A robot's connector box is a rectangular tube, 252 mm long, closed by two 6 mm end plates of 328 × 410 mm that fit inside it. This piece forms one side of the tube with half of the top and half of the bottom, and is joined to a matching piece along the middle. The top has an opening of 140 × 215 mm, centred on the joint and 138 mm from the front end. A lid over it is held by M6 screws in closed press-in nuts that need 8.7 mm holes; on this side they lie 86 mm either way from the opening's centre along the box, and 40 and 128 mm from the joint. IP54, 120 a year.

A full tube folded from one sheet would close around the bending tool. Split along the middle, each part is an open channel with two bends and comes off the press freely.

The sheet is 3 mm DC01, which bends without cracking, welds well and is thick enough to hold the press-in nuts. The inside radius is 6 mm, twice the thickness, and the end plates' corners have the same radius.

The side is 416 mm high outside, and each flange reaches 167 mm to the middle. Half of the lid's opening is a notch in the top flange, 140 mm long and 107.5 mm deep. The four nut holes are drilled in a jig after bending, so the bend's tolerance doesn't move them.

The blank is cut by laser. The box is powder coated as a whole after welding, which also covers the seams.

The part in OpenSCAD (millimetres):

```openscad
/* Far box half, in the robot's coordinates: x runs along the box from its front end at x = 420, the joint is at y = 0, and z points up from the box's underside at z = 20. */

$fn = 96;
eps = 0.01;

FOOT_PARTING = 20;
NECK_END = 418;
BOX_HALF = 167;
BOX_TOP = 436;
BOX_MIDDLE = (BOX_TOP + FOOT_PARTING) / 2;
SHEET = 3;
GASKET = 2;
CLINCH_HOLE = 8.7;  // for closed standoffs and nuts, so that no thread leads into the box

BOX_FROM = NECK_END + GASKET;
BOX_END = 672;
BOX_BEND = 6;
BOX_INSIDE = [2 * (BOX_HALF - SHEET), BOX_TOP - FOOT_PARTING - 2 * SHEET];
LID_WINDOW = [140, 215];
LID_FACE = [558, 0, BOX_TOP];
LID_HOLES = [[86, 128], [-86, 128], [86, 40], [-86, 40]];

module card(size, r = 10) {
    offset(r = r)
        square([size[0] - 2 * r, size[1] - 2 * r], center = true);
}

module profile() {
    intersection() {
        difference() {
            offset(r = SHEET) card(BOX_INSIDE, BOX_BEND);
            card(BOX_INSIDE, BOX_BEND);
        }
        translate([0, -BOX_TOP / 2])
            square([BOX_HALF + 1, BOX_TOP]);
    }
}

module lid_cut() {
    translate(LID_FACE - [0, 0, SHEET + eps])
        linear_extrude(SHEET + 2 * eps)
            children();
}

difference() {
    translate([BOX_FROM, 0, BOX_MIDDLE])
        rotate([90, 0, 90])
            linear_extrude(BOX_END - BOX_FROM)
                profile();

    lid_cut() card(LID_WINDOW, 6);

    lid_cut()
        for (spot = LID_HOLES)
            translate(spot) circle(d = CLINCH_HOLE);
}
```
